80,000 wheels a year are needed for a light solar toy car, four to a car. Each is pushed by hand onto the end of a smooth 2 mm steel axle, over at most the last 10 mm, and ends flush with it. The driven axle turns at 500 rpm, which should give at least 1 m/s.

A gear on that axle reaches 14.3 mm from its centre and must clear objects 5 mm high on the floor. The next axle is 50 mm away, and the deck's underside is 28.5 mm above the axle. A leaning hand puts 15 N on one wheel, and a stalled motor up to 13 mN m, which must not turn the wheel on its axle. The wheels run on dry, smooth floors and should be light.

Speed asks for at least 38 mm of diameter, and the gear's clearance for 2 × (14.3 + 5) = 38.6 mm. Neighbouring wheels would touch at 50 mm. I choose 44 mm: 1.15 m/s, 7.7 mm under the gear and 6 mm between tyres.

The wheel is moulded in polypropylene, light and tough. The mould parts along the middle of the tread, with one degree of draft to each side, so the halves match and the tread stays centred. A fine seam, 0.1 mm high, remains there.

The rim is 4.5 mm wide and about 4 mm deep. Six spokes, 2.8 mm thick, save material compared with a disc; they widen from 3.6 mm at the hub to 5.1 mm at the rim.

The hub is 7 mm long. Its bore guides the axle at 2.05 mm, then three crush ribs, 5 mm long, grip it by 0.08 mm. An estimated 33 N seats it, and at 1 mm radius that holds 33 mN m against 13.

The part in build123d (millimetres):

```python
"""Wheel. The mould parts at z = 0, along the middle of the tread; the axle enters from below and ends flush with the hub."""

import math
from build123d import *

WHEEL_D = 44
LEAD_IN = 0.3  # at the bore's mouth, where the axle enters
DRAFT = 1  # of the mouldings
GUIDE_BORE = 2.05
RIB_BORE = 1.92  # inside the ribs' crests: 0.08 tight
RIBS = 3
RIB_W = 0.35
RIB_RAMP = 0.5
WHEEL_RIB_L = 5
RIM_W = 4.5
RIM_DEPTH = 4.2
WHEEL_R = 0.4  # on its edges and in its corners
SEAM_W = 0.2  # across the crest of the mould's seam round the tread
SEAM_H = 0.1
SPOKES = 6
SPOKE_T = 2.8
SPOKE_ROOT = 3.6  # widths at the hub, half way and at the rim
SPOKE_MID = 4
SPOKE_TIP = 5.2
HUB_D = 5.5
HUB_L = 7
UP = (Align.CENTER, Align.CENTER, Align.MIN)


def lean(height):
    """What a moulded wall of this height gives way by its draft."""
    return height * math.tan(math.radians(DRAFT))


def bore_section(d, start, end, both=False):
    """Half section of a bore along z, to be revolved, with a lead-in at its start or at both ends."""
    mouth = [(d / 2, end - LEAD_IN), (d / 2 + LEAD_IN, end)] if both else [(d / 2, end)]
    with BuildSketch(Plane.XZ, mode=Mode.PRIVATE) as section:
        Polygon((0, start), (d / 2 + LEAD_IN, start), (d / 2, start + LEAD_IN), *mouth, (0, end), align=None)
    return section.sketch


def ribbed_bore(start, end, rib_length):
    """The room in a hub along z: the shaft enters at its start, and meets the ribs toward its end."""
    with BuildPart(mode=Mode.PRIVATE) as bore:
        revolve(bore_section(GUIDE_BORE, start, end), Axis.Z)
        with Locations((0, 0, end - rib_length)):
            with PolarLocations(GUIDE_BORE / 2, RIBS):  # ribs
                Box(RIB_W, RIB_W, rib_length, align=UP, mode=Mode.SUBTRACT)
            Cylinder(RIB_BORE / 2, rib_length, align=UP)  # their crests
            Cone(GUIDE_BORE / 2, RIB_BORE / 2, RIB_RAMP, align=UP)  # their lead-in
    return bore.part


outer, inner, half = WHEEL_D / 2 - SEAM_H, WHEEL_D / 2 - RIM_DEPTH, RIM_W / 2
start, end = HUB_D / 4, inner + RIM_DEPTH / 8  # a spoke runs from inside the hub into the rim

def spoke_roots(edges, radius):
    return [e for e in edges if all(abs(math.hypot((e @ t).X, (e @ t).Y) - radius) < 0.1 for t in (0, 0.5, 1)) and 0.1 < (e @ 0.5).Z < SPOKE_T / 2 + 0.1]

with BuildSketch() as spoke:
    with BuildLine():
        left, right = (ThreePointArc((start, s * SPOKE_ROOT / 2), ((start + end) / 2, s * SPOKE_MID / 2), (end, s * SPOKE_TIP / 2)) for s in (1, -1))
        Line(left @ 0, right @ 0)
        Line(left @ 1, right @ 1)
    make_face()
with BuildPart() as wheel:
    with BuildSketch(Plane.XZ) as section:
        Polygon((inner, 0), (outer, 0), (outer - lean(half), half), (inner + lean(half), half), align=None)  # rim
        fillet(section.vertices().group_by(Axis.Y)[-1], WHEEL_R)
        Polygon((outer - SEAM_H, 0), (WHEEL_D / 2, 0), (WHEEL_D / 2, SEAM_W / 2), (outer - SEAM_H, SEAM_W / 2 + 3 * SEAM_H), align=None)  # seam
        Polygon((0, 0), (HUB_D / 2, 0), (HUB_D / 2 - lean(HUB_L / 2), HUB_L / 2), (0, HUB_L / 2), align=None)  # hub
    revolve(axis=Axis.Z)
    with BuildSketch() as star:
        with PolarLocations(0, SPOKES, 180 / SPOKES):
            add(spoke.sketch)
        fillet([v for v in star.vertices() if HUB_D / 2 < math.hypot(v.X, v.Y) < HUB_D], WHEEL_R)
    extrude(amount=SPOKE_T / 2, taper=DRAFT)
    for radius in (inner, HUB_D / 2):
        fillet(spoke_roots(wheel.edges(), radius), WHEEL_R)
    fillet(wheel.edges().group_by(Axis.Z)[-1], WHEEL_R)
    mirror(about=Plane.XY)
    add(ribbed_bore(-HUB_L / 2, HUB_L / 2, WHEEL_RIB_L), mode=Mode.SUBTRACT)

result = wheel.part
```
